Finger and thumb hold this piece to press a bag sealer's blade down and draw it through the film. It slides in an upright body; heights are from the body's top face. The body's groove is 15.3 mm wide and 2.8 mm deep, and also has to take the 0.5 mm blade, 15 mm wide, whose cutting edges begin 41 mm below the top. An M3 screw holds the blade, 18 mm below the top. A return spring stands in a 4 mm well, 6 mm to the left of the groove's middle and 5.2 mm behind the middle of the space left for this piece. Its upper end is 3 mm below the top. The piece must push on that spring, with up to 5 N, and come to a firm stop on the body after 8 mm. The hand draws it along the cut, which runs parallel to the groove's width, with up to 60 N, 30 mm above the body. 1,500 a year.

One strip of 2 mm steel does the whole job if it is folded back on itself. The long leg runs down the groove and backs the blade to where its edges begin; the short leg comes down over the well. With the blade, 2 mm leaves 0.3 mm of play in the groove.

An inside radius of 1.6 mm sets the legs 5.2 mm apart, middle to middle, right over the spring. That is 0.8 times the thickness. Plain S355 needs 1.5 to 2 times, so I ask for its cold-forming grade S355MC. The blank is laser cut, rounded along the edges that the hand holds, folded, tapped M3 and nickel plated.

The short leg ends in a finger 3 mm wide, 3.6 mm across its corners, which enters the 4 mm well by 3 mm. Beside it a shoulder waits 8 mm above the body as the stop.

Finger and thumb push with up to 60 N, and plain laser-cut edges would be sharp under them. So every edge above the shoulder has a radius of 0.5 mm. It is milled on the flat blank, as the fold leaves only 3.2 mm between the legs. Lower down the edges stay square: the finger keeps its full section, to bear on the spring, and the long leg keeps its own in the groove.

Along the cut the leg stands on edge, 15 mm deep and 2 mm thick: 60 N at 30 mm bends it to only 24 MPa. The same force against the groove's floor would give 180 MPa, about half its yield.

The model, in FreeCAD:

```python
"""Handle. The long leg carries the blade; the short one ends in the finger, and in a shoulder that lands on the slider, the upright body.
Y points up, and the body's top face is at y = 34."""

import FreeCAD as App
import Part
from FreeCAD import Vector

SLIDER_T = 10
SLIDER_Z = (-15, 34)
HANDLE_W, HANDLE_T, HANDLE_R, HANDLE_TOP = 15, 2, 1.6, 64  # the fold's radius sets the short leg over the spring
DIP = 8
BLADE_TIP = SLIDER_Z[0] + 0.5
BLADE_HEEL = BLADE_TIP + HANDLE_W / 2
BLADE_SCREW = 16
FINGER_W = 3
FINGER_IN = 3
EDGE_R = 0.5  # where finger and thumb push; milled before the fold

fold = HANDLE_TOP - HANDLE_T - HANDLE_R
finger_end = SLIDER_Z[1] - FINGER_IN


def point(y, z):
    return Vector(-HANDLE_W / 2, y, z)


inner_arc = Part.Arc(
    point(fold, 0),
    point(fold + HANDLE_R, -HANDLE_R),
    point(fold, -2 * HANDLE_R),
).toShape()
short_leg = Part.makePolygon([
    point(fold, -2 * HANDLE_R),
    point(finger_end, -2 * HANDLE_R),
    point(finger_end, -2 * HANDLE_R - HANDLE_T),
    point(fold, -2 * HANDLE_R - HANDLE_T),
])
outer_arc = Part.Arc(
    point(fold, -2 * HANDLE_R - HANDLE_T),
    point(HANDLE_TOP, -HANDLE_R),
    point(fold, HANDLE_T),
).toShape()
long_leg = Part.makePolygon([
    point(fold, HANDLE_T),
    point(BLADE_HEEL, HANDLE_T),
    point(BLADE_HEEL, 0),
    point(fold, 0),
])
profile = Part.Wire([inner_arc] + short_leg.Edges + [outer_arc] + long_leg.Edges)
handle = Part.Face(profile).extrude(Vector(HANDLE_W, 0, 0))

shoulder = Part.makeBox(
    HANDLE_W, HANDLE_W, SLIDER_T,
    Vector(FINGER_W - HANDLE_W / 2, SLIDER_Z[1] + DIP - HANDLE_W, -SLIDER_T),
)

screw_hole = Part.makeCylinder(3 / 2, HANDLE_T, Vector(0, BLADE_SCREW, 0))
strip = handle.cut(shoulder).cut(screw_hole)

# Only the edges above the shoulder are rounded: the finger and the leg in the groove stay square
above = Part.makeBox(
    2 * HANDLE_W, HANDLE_TOP, 2 * SLIDER_T,
    Vector(-HANDLE_W, SLIDER_Z[1] + DIP, -SLIDER_T),
)
grip = strip.common(above).removeSplitter()
side_edges = [
    e for e in grip.Edges
    if abs(e.CenterOfMass.x) > HANDLE_W / 2 - 0.01
    and e.CenterOfMass.y > SLIDER_Z[1] + DIP + 0.01
]
grip = grip.makeFillet(EDGE_R, side_edges)

result = strip.cut(above).fuse(grip).removeSplitter()
Part.show(result)
```
